A drone's arm is a carbon tube, 22 mm outside and 20 inside, that must plug into the fuselage and come out again. Design the end fitting: four a craft, 240 a year, the same piece left and right.

Datum: outer face of the fuselage's socket block, on the arm's axis. The block is 36 mm deep, with two 6 mm walls bored in line to 24 mm. An M3 x 10 screw enters from above, 33 mm deep, and its tip stops 8 mm from the axis. At the inner end a key 4.4 mm wide, between radii 9.7 and 11.6 on the side toward the nose, reaches 6.7 mm in.

The body skin outside the block has a 27.6 mm hole. A connector, 14 x 5.4 mm, sits in the fitting's inner end, with its wires running out along the arm.

Worst load: 73 N up, 296 mm out from the datum. No play is allowed.

73 N at 296 mm is 21.6 N m at the block's face. I turn the sleeve from 6061, with a 23.95 mm seat for the 24 mm bores and a 26 mm collar whose shoulder stops on the block.

The tube is bonded into a 44 mm socket and reaches 12 mm past the shoulder, so tube and sleeve overlap where the moment is greatest. There the sleeve's section is weakest, 23.95 over 22.2 mm. Even alone it would see 61 MPa. Two bonded lands with a relief between them hold the tube straight.

A sliding fit has play. The inner 6 mm is therefore thick, bored to only 16 mm, and tapped M3. The screw draws this end up against the block's bore and ends level with the inside, clear of the wires. The 16 mm bore still takes the connector.

The thread goes through both sides, so one piece serves left and right. A notch, 5 mm wide and 7.5 deep, fits the key.

The part in build123d (millimetres):

```python
"""Root sleeve. Along z, from its shoulder outward; its notch lies toward the nose. It is tapped on both sides, for a left or a right arm."""

from build123d import *

TUBE_D = 22
ARM_L = 300
ARM_GAP = 12
BOND = 0.1
BLOCK_S = 300
BLOCK_L = 36
BLOCK_WALL = 6
BLOCK_BORE = 24
LOCK_S = BLOCK_L - BLOCK_WALL / 2
SLEEVE_D, SLEEVE_OUT, SLEEVE_IN, SLEEVE_BORE, SLEEVE_PLAY = 26, 32, BLOCK_L, 21.5, 0.05
SLEEVE_END, SLEEVE_NOTCH = 16, (5, 7.5)  # the thick end is tapped: at 0.8 N m the lock screw draws it against the bore, and stops short of the wires
SLEEVE_DEEP, SLEEVE_RELIEF = ARM_GAP + ARM_L - BLOCK_S + SLEEVE_OUT, (24.4, 3, 25)  # the relief lies between two bonded lands
UP = (Align.CENTER, Align.CENTER, Align.MIN)
CUT = Mode.SUBTRACT


def place(at, z=(0, 0, 1), x=None):
    return Location(Plane(at, x_dir=x, z_dir=z))


def lathe(*profile):
    """A body of revolution about z from (radius, height) corners."""
    with BuildPart() as body:
        with BuildSketch(Plane.XZ):
            Polygon(*profile, align=None)
        revolve(axis=Axis.Z)
    return body.part


def make_tube(outside, bore, low, high):
    return lathe((bore / 2, low), (outside / 2, low), (outside / 2, high), (bore / 2, high))


seat, collar, bore, socket = (BLOCK_BORE - SLEEVE_PLAY) / 2, SLEEVE_D / 2, SLEEVE_BORE / 2, TUBE_D / 2 + BOND
floor, land = SLEEVE_OUT - SLEEVE_DEEP, BLOCK_WALL - SLEEVE_IN
with BuildPart() as sleeve:
    add(lathe((SLEEVE_END / 2, -SLEEVE_IN), (seat - 0.4, -SLEEVE_IN), (seat, 0.4 - SLEEVE_IN), (seat, 0), (collar, 0), (collar, SLEEVE_OUT - 0.5), (collar - 0.5, SLEEVE_OUT),
              (socket + 0.4, SLEEVE_OUT), (socket, SLEEVE_OUT - 0.4), (socket, floor), (bore, floor), (bore, land), (SLEEVE_END / 2, land)))
    add(make_tube(SLEEVE_RELIEF[0], TUBE_D, *SLEEVE_RELIEF[1:]), mode=CUT)
    with Locations(place((0, 0, -LOCK_S), (0, 1, 0))):
        Cylinder(1.5, SLEEVE_D, mode=CUT)
    with Locations((seat, 0, -SLEEVE_IN)):
        Box(seat, *SLEEVE_NOTCH, align=UP, mode=CUT)

result = sleeve.part
```
